Wanted: the front disc that closes the blades of a small suction fan, so that air can't spill over their edges or leak back to the inlet. The impeller is 40 mm in diameter, of acetal, and turns at 17,000 rpm. Its nine blades end in one plane, the datum, and each has a pip 1.6 mm in diameter and 1.2 mm high, on a radius of 16.3 mm, evenly spaced. The fixed housing's inner face lies 4.5 mm ahead of the datum; an inlet tube with a 22 mm bore and 24.6 mm outside projects from it to 2.5 mm ahead of the datum, and the nearest side wall is 21.5 mm from the axis. The air carries fine dust that has passed a filter; make 100,000 a year.

Leakage back to the inlet is the main loss to stop, and a rubbing seal is out of the question at 17,000 rpm. So the disc has a neck of 25.8 mm bore that reaches over the fixed inlet tube: they overlap by 1.2 mm with a gap of 0.6 mm all round. The neck ends 0.8 mm short of the housing's face.

The shroud is moulded in acetal, like the impeller, so the two can be welded. Nine holes of 1.7 mm take the blades' pips, which centre the disc and are then welded in place.

The disc is 1.3 mm thick and 40 mm across, flush with the impeller, and the neck's wall is 1.2 mm. The rim runs at π × 0.04 × 283 = 36 m/s, which stresses a ring of acetal by 1,410 × 36² = 1.8 MPa, so strength doesn't ask for more. The shape is the same all round, which keeps the later balancing small, and the mould opens along the axis without slides.

CAD program (OpenSCAD, mm):

```openscad
// Impeller shroud. z runs forward along the axis; the datum, where the blades end, is z = 13.

$fn = 96;

FAN_DEPTH = 17.5;
FAN_INLET = 22;
IMPELLER_D = 40;
IMPELLER_Z = 5.2;
IMPELLER_SKIN = 1.3;
BLADES = 9;
BLADE_H = 6.5;
BLADE_PIP = [16.3, 22];  // radius, angle of the first

eps = 0.01;

low = IMPELLER_Z + IMPELLER_SKIN + BLADE_H;
eye = FAN_INLET / 2 + 1.9;

module blade_pips() {
    for (k = [0 : BLADES - 1])
        rotate([0, 0, BLADE_PIP[1] + k * 360 / BLADES])
            translate([BLADE_PIP[0], 0, 0])
                children();
}

module shroud() {
    difference() {
        rotate_extrude()
            polygon([
                [eye, low],
                [IMPELLER_D / 2, low],
                [IMPELLER_D / 2, low + IMPELLER_SKIN],
                [eye + 1.2, low + IMPELLER_SKIN],
                [eye + 1.15, FAN_DEPTH - 0.8],
                [eye, FAN_DEPTH - 0.8]
            ]);
        blade_pips()
            translate([0, 0, low - eps])
                cylinder(d = 1.7, h = IMPELLER_SKIN + 2 * eps);
    }
}

shroud();
```
